In a robot's wrist, a mitre gear drives a short shaft that enters a strain wave gear, and this part carries that shaft. The datum is the face of the gear's toothed ring: the part starts there, in the last 2 mm of a 50 mm bore, and is held by six M3 screws on a 44 mm circle. Behind the datum the wrist leaves a room of 51 mm diameter for 7.5 mm, then one of 26 mm. Two 8 x 16 x 5 mm bearings, pressed on the shaft, stand 2 to 7 and 11.5 to 16.5 mm behind; the mitre gear pushes sideways with 62 N, 26.5 mm behind, at up to 6,000 rpm. Grease must pass from one gear to the other, and the strain wave gear's 35.5 mm cup must turn freely at the datum. 400 a year.

A flange in the wide room and a slim nose in the narrow one follow from the space. Both are turned from 6061, and pilot and bearing seats are finished by fine turning and boring, as this soft metal would clog a grinding wheel.

The flange is 4 mm thick. With 3 mm screw heads behind it, 0.5 mm is left to the room's floor. Its 49.99 mm rim centres the shaft on the gear.

The nose is 24 mm across, with 4 mm of wall round the 16 mm bearing seats. A 14 mm shoulder between the seats keeps the bearings 9.5 mm apart, centre to centre. The mitre gear overhangs, so the rear bearing carries 62 x 22 / 9.5 = 144 N.

A relief 37 mm wide and 1 mm deep frees the cup. Two 4 mm holes beside the nose open into it and let the grease through.

The model, in build123d:

```python
"""J6 input housing.

z = 0 is the wrist centre. The datum, the face of the gear's toothed ring, lies at z = 35; behind it means toward z = 0."""

import math
from functools import cache
from typing import NamedTuple
from build123d import *

X, Y, Z = Vector(1, 0, 0), Vector(0, 1, 0), Vector(0, 0, 1)
DRAFT = 1.1
LEAD_IN = 0.5
FINE_PLAY = 0.01
PILOT_PLAY = 0.03
PITCH = {2.5: 0.45, 3: 0.5, 4: 0.7, 5: 0.8, 6: 1, 8: 1.25, 10: 1.5, 12: 1.75}
CLEARANCE = {2.5: 2.9, 3: 3.4, 4: 4.5, 5: 5.5, 6: 6.6, 10: 11}
SUNK_HEAD = 2.24  # ISO 10642: across, in diameters


class Cup(NamedTuple):
    """An open strain wave component set of size 14."""

    length: float  # from the circular spline's outer face to the flexspline's boss
    screws: int  # in the circular spline
    hub: float  # of the wave generator


J6_CUP = Cup(21, 6, 6)
SHAFT_BEARING = (8, 16, 5)
CUP_OD = 50
CUP_PCD = 44
GREASE_WAY = (4, 29)
CUP_X = 35
J6_ROOM = 38
INPUT_NOSE = 24
INPUT_FLANGE_T = 4
INNER_BEARING = 18.5
INPUT_BEARING = 28


def facing(point, out):
    """The plane through a point that looks along out."""
    return Plane(point, x_dir=Y if abs(Vector(out).X) > 0.99 else X if abs(Vector(out).X) < 0.01 else Z, z_dir=out)


def polar(r, degrees):
    return r * math.cos(math.radians(degrees)), r * math.sin(math.radians(degrees))


def circle_of(point, out, pcd, count, start=0):
    """Points on a bolt circle; count may be a list of angles."""
    angles = [start + 360 * k / count for k in range(count)] if isinstance(count, int) else count
    return [facing(point, out).from_local_coords(polar(pcd / 2, a)) for a in angles]


def lean(length, degrees=DRAFT):
    return length * math.tan(math.radians(degrees))


class Holes(NamedTuple):
    """Like holes that start at points of a face, which looks along out.

    kind: drill, sunk (with a countersink), spot (faced), tap, ream, bore (milled) or seat (a fit with a lead-in)."""

    name: str
    kind: str
    at: list
    out: Vector
    d: float
    depth: float
    blind: bool = False
    above: float = 0  # the cut starts so far above the points
    fine: float = 0  # pitch, if not coarse
    point: float = 140  # the drill's angle

    @property
    def pitch(self):
        return self.fine or PITCH[self.d]

    @property
    def screw(self):
        """The screw that passes a clearance hole."""
        return next(size for size, d in CLEARANCE.items() if d == self.d)

    @property
    def drill(self):
        return self.d - self.pitch if self.kind == "tap" else self.d - 0.2 if self.kind == "ream" else self.d

    @property
    def drilled(self):
        """Depth of the drill's full diameter."""
        return self.depth + (0 if not self.blind else 2 * self.pitch if self.kind == "tap" else 1 if self.kind == "ream" else 0)


def clear(name, at, out, screw, depth):
    return Holes(name, "drill", at, out, CLEARANCE[screw], depth)


def sunk_d(hole):
    return SUNK_HEAD * hole.screw + 0.1


def revolved(points):
    """The solid that an outline of (radius, z) sweeps about z."""
    return Solid.revolve(Face(Wire.make_polygon([(r, 0, z) for r, z in points])), 360, Axis.Z)


def cut_holes(*tables):
    for h in tables:
        r, outline = h.d / 2, [(0, h.above)]
        mouth = LEAD_IN if h.kind == "seat" else (sunk_d(h) - h.d) / 2 if h.kind == "sunk" else 0
        outline += [(r + mouth, h.above)] * bool(h.above) + ([(r + mouth, 0), (r, -mouth)] if mouth else [(r, 0)] * (not h.above)) + [(r, -h.depth)]
        if h.drilled > h.depth:
            outline += [(h.drill / 2, -h.depth), (h.drill / 2, -h.drilled)]
        outline += [(0, -h.drilled - h.blind * lean(h.drill / 2, 90 - h.point / 2))]
        with Locations(*[facing(p, h.out) for p in h.at]):
            add(revolved(outline), mode=Mode.SUBTRACT)


def turned(outside, inside=()):
    """The half section of a turned piece from steps of (diameter, from z, to z). Outer corners get a lead-in."""
    points = [(d / 2, z) for d, *ends in outside for z in ends]
    points += [(d / 2, z) for d, *ends in inside[::-1] for z in ends[::-1]] or [(0, outside[-1][2]), (0, outside[0][1])]
    points, section = [Vector(p) for p in points], []
    for a, b, c in zip(points[-1:] + points, points, points[1:] + points[:1]):
        size = min(LEAD_IN, 0.3 * (a - b).length, 0.3 * (c - b).length)
        broken = b.X > 0 and (b - a).cross(c - b).Z > 0
        section += [b + (a - b).normalized() * size, b + (c - b).normalized() * size] if broken else [b]
    return [(round(p.X, 3), round(p.Y, 3)) for p in section]


def lathe_piece(section, *holes):
    with BuildPart() as piece:
        with BuildSketch(Plane.XZ):
            Polygon(*section, align=None)
        revolve(axis=Axis.Z)
        cut_holes(*holes)
    return piece.part


def pilot(d, play=PILOT_PLAY):
    return d - play


def ring_of(z, out, pcd, count, start=0):
    return circle_of(Z * z, out, pcd, count, start)


COLLAR_Z = INNER_BEARING + SHAFT_BEARING[2]
INPUT_HOUSING = turned(
    [(INPUT_NOSE, INNER_BEARING, CUP_X - INPUT_FLANGE_T), (pilot(CUP_OD, FINE_PLAY), CUP_X - INPUT_FLANGE_T, CUP_X)],
    [(SHAFT_BEARING[1], INNER_BEARING, COLLAR_Z), (SHAFT_BEARING[1] - 2, COLLAR_Z, INPUT_BEARING), (SHAFT_BEARING[1], INPUT_BEARING, CUP_X - 1), (J6_ROOM - 1, CUP_X - 1, CUP_X)])
INPUT_HOUSING_HOLES = clear("screws", ring_of(CUP_X - INPUT_FLANGE_T, -Z, CUP_PCD, J6_CUP.screws), -Z, 3, INPUT_FLANGE_T)
INPUT_HOUSING_WAYS = Holes("grease ways", "drill", ring_of(CUP_X - INPUT_FLANGE_T, -Z, GREASE_WAY[1], 2, 90), -Z, GREASE_WAY[0], INPUT_FLANGE_T)


@cache
def make_j6_input_housing():
    return lathe_piece(INPUT_HOUSING, INPUT_HOUSING_HOLES, INPUT_HOUSING_WAYS)


result = make_j6_input_housing()
```
